Fourteen battery sticks with nickel tabs must be joined in parallel at each end of a sliding pack, by 40 of these a year. Seen along the hull's axis, ten sticks stand on an 85 mm radius, every 25° from 157.5°, and four on 50 mm at 195°, 245°, 295° and 345°; each has its tab within 4 mm of its centre. The pack slides along a 40 mm square beam on that axis, past stop blocks 44 mm wide, whose tops are 32 mm above the axis. Brackets 104 mm wide start 36 mm above the axis. Three steel M5 rods run at a radius of 97.5 mm, at 10°, 170° and 270°, and the aluminium hull round the pack has a bore of 109 mm radius. The lead is soldered on at 70 mm to the side and 59 mm up. It carries 5.5 A and is fused at 7 A.

Nickel silver is my choice because the tabs are spot-welded. Copper would carry the heat away from the weld, while this alloy takes both welds and solder. Its higher resistance hardly matters: the narrowest place, the 10 mm solder tab, is 5 mm² in 0.5 mm sheet, so 7 A makes 1.4 A/mm².

What matters is that nothing live touches metal. The edge lies at a radius of 90 mm, which still covers the outer tabs and keeps 5 mm from the steel rods. Only the solder tab reaches further out, to 96.5 mm; no rod stands near it, and the hull's bore is 12.5 mm away. The slot over the beam is 60 mm wide, so the stop blocks pass with 8 mm on each side. A wider opening, 120 mm, starts 30 mm above the axis and clears the brackets.

The solder tab rises to 62 mm, so the iron's heat stays away from the cells. The whole outline is laser-cut flat. One shape serves both ends of the pack.

CAD program (FreeCAD, mm):

```python
"""Moving bus plate."""

import math

import FreeCAD as App
import Part
from FreeCAD import Vector

BEAM_W = 40
BUS_R, BUS_T = 90, 0.5
MOVING_TAB = (70, 62)
CARRIAGE_TOP = BEAM_W / 2 + 16
BRACKET_W = 104


def fixed_outline(radius, top):
    r = 3.5
    cy = top - r
    cx = math.sqrt((radius - r) ** 2 - cy ** 2)
    angle = math.atan2(cy, cx)
    middle = (angle + math.pi / 2) / 2
    x, y = radius * math.cos(angle), radius * math.sin(angle)
    mx, my = cx + r * math.cos(middle), cy + r * math.sin(middle)
    edges = [
        Part.LineSegment(Vector(-cx, top, 0), Vector(cx, top, 0)).toShape(),
        Part.Arc(Vector(cx, top, 0), Vector(mx, my, 0), Vector(x, y, 0)).toShape(),
        Part.Arc(Vector(x, y, 0), Vector(0, -radius, 0), Vector(-x, y, 0)).toShape(),
        Part.Arc(Vector(-x, y, 0), Vector(-mx, my, 0), Vector(-cx, top, 0)).toShape(),
    ]
    return Part.Face(Part.Wire(edges))


def rounded_plate(width, height, radius, x, y):
    """Plate with rounded corners, centred on x, with its low side at y."""
    box = Part.makeBox(width, height, BUS_T, Vector(x - width / 2, y, 0))
    return box.makeFillet(radius, [e for e in box.Edges if e.BoundBox.ZLength > BUS_T / 2])


plate = fixed_outline(BUS_R, 40).extrude(Vector(0, 0, BUS_T))
plate = plate.cut(rounded_plate(BEAM_W + 20, 2 * BUS_R, 12, 0, -BEAM_W / 2 - 10))
plate = plate.cut(rounded_plate(BRACKET_W + 16, BUS_R, 4, 0, CARRIAGE_TOP - 6))
plate = plate.fuse(rounded_plate(10, 30, 2, MOVING_TAB[0], MOVING_TAB[1] - 30))

result = plate.removeSplitter()
Part.show(result)
```
